- Job: joins a city bicycle's frame to the bearings in which its fork turns.
- Datum: the lower end face, on the steering axis; heights run upward.
- Bearing cups: pressed in at 0 and at 146 mm. Each has a spigot 30.1 mm across and 10 mm deep, and a 35 mm shoulder.
- Fork steerer: 25.4 mm across, turning inside.
- Frame tube: steel, flat oval, 65 mm deep, 32 mm wide, 2 mm wall. It rises from behind; its axis crosses the steering axis at 91 mm, with 50 degrees between them.
- Load: with 1,300 N on the front wheel, the cups push about 2.1 kN at the bottom and 1.7 kN at the top, in opposite directions.
- Outdoors, with rain and road salt.
- 20,000 a year.

The two cups must sit in line, and the frame tube has to be welded on between them. I use weldable S355 steel, turned to 35 mm outside so that it matches the cups' shoulders. The bore is 30 mm right through. That leaves a 2.5 mm wall and gives 0.1 mm of press fit.

The oval tube meets the back between about 34 and 119 mm, so both cup seats lie clear of the weld. The lower end is the longer overhang: 2.1 kN × 34 mm is 71 N m, which on a section modulus of 1,940 mm³ is only 37 MPa.

Welding still pulls the tube out of round. I therefore leave stock in the bore and finish both seats in one pass afterwards. Powder coat protects the outside, with the seats masked.

The model, in OpenSCAD:

```openscad
// Head tube.

$fn = 96;

HEAD_D = 35;
HEAD_LENGTH = 146;
CUP_D = 30;

eps = 0.01;

difference() {
    cylinder(d = HEAD_D, h = HEAD_LENGTH);
    translate([0, 0, -eps])
        cylinder(d = CUP_D, h = HEAD_LENGTH + 2 * eps);
}
```
